- The engine of a drone stands on a plywood box ahead of the firewall. This part closes the box's top and carries the ignition unit.
- Datum: y aft from the spinner's tip, x from the centre.
- Side walls: 6 mm thick, x ±64 to ±70. Front wall: y 470 to 479. Firewall: front face y 702. The walls' top edges are level.
- Ignition unit: 70 mm across, 55 mm along, centred at y 600, 190 g, on a foam pad; held by a 25 mm webbing strap.
- After bonding, hands and keys must still reach engine-mount bolts behind the front wall (heads at y 491, x ±48) and upright screws at y 667 and 693 on the centre line.
- Engine torque 14 N m, vibration, oil and petrol mist.
- Yearly need: 60.

Bonded along both side walls and to the firewall, a flat plate ties the box together and gives the ignition unit its seat. Laser-cut birch plywood, 4 mm thick, matches the walls and glues to them directly. It is 140 mm wide, flush with the walls' outer faces, and 232 mm long.

Access decides the openings. One of 96 × 62 mm behind the front wall leads to the engine-mount bolts; another of 96 × 40 mm, centred at y 666, leads to the screws near the firewall; the rear one needs a ball-ended key, held at a slant. Between them 89 mm of plate remain, enough for the 55 mm unit and its strap. Corners of 16 mm radius keep cracks from starting under vibration.

Two slots, 36 mm to each side of the centre, let the strap pass close beside the unit and under the plate, so no screws are needed. Paint seals the wood against oil and petrol.

CAD program (CadQuery, mm):

```python
"""Box top."""

import cadquery as cq

SLOT_PLAY = 0.25  # added to a slot's width and height
FIREWALL_Y = 702
BULKHEAD_Y = 470
BOX_X = 64
BOX_SIDE = 6
BOX_TOP = 4
IGNITION = (0, 600, 70, 55, 28)
STRAP = (25, 1.5)


def pad(x, y, width, height, corner):
    return (
        cq.Workplane("XY", origin=(x, y, 0))
        .rect(width, height)
        .extrude(BOX_TOP)
        .edges("|Z")
        .fillet(corner)
    )


def slots(places, width, height):
    """Slots of that size, with the play added."""
    return (
        cq.Workplane("XY")
        .pushPoints(places)
        .rect(width + SLOT_PLAY, height + SLOT_PLAY)
        .extrude(BOX_TOP)
    )


top = (
    cq.Workplane("XY", origin=(0, (BULKHEAD_Y + FIREWALL_Y) / 2, 0))
    .rect(2 * (BOX_X + BOX_SIDE), FIREWALL_Y - BULKHEAD_Y)
    .extrude(BOX_TOP)
    .cut(slots([(side * (IGNITION[2] / 2 + 1), IGNITION[1]) for side in (1, -1)], 4, STRAP[0] + 1))
    # to the engine-mount bolts and the upright screws
    .cut(pad(0, 526, 96, 62, 16))
    .cut(pad(0, 666, 96, 40, 16))
)

result = top
```
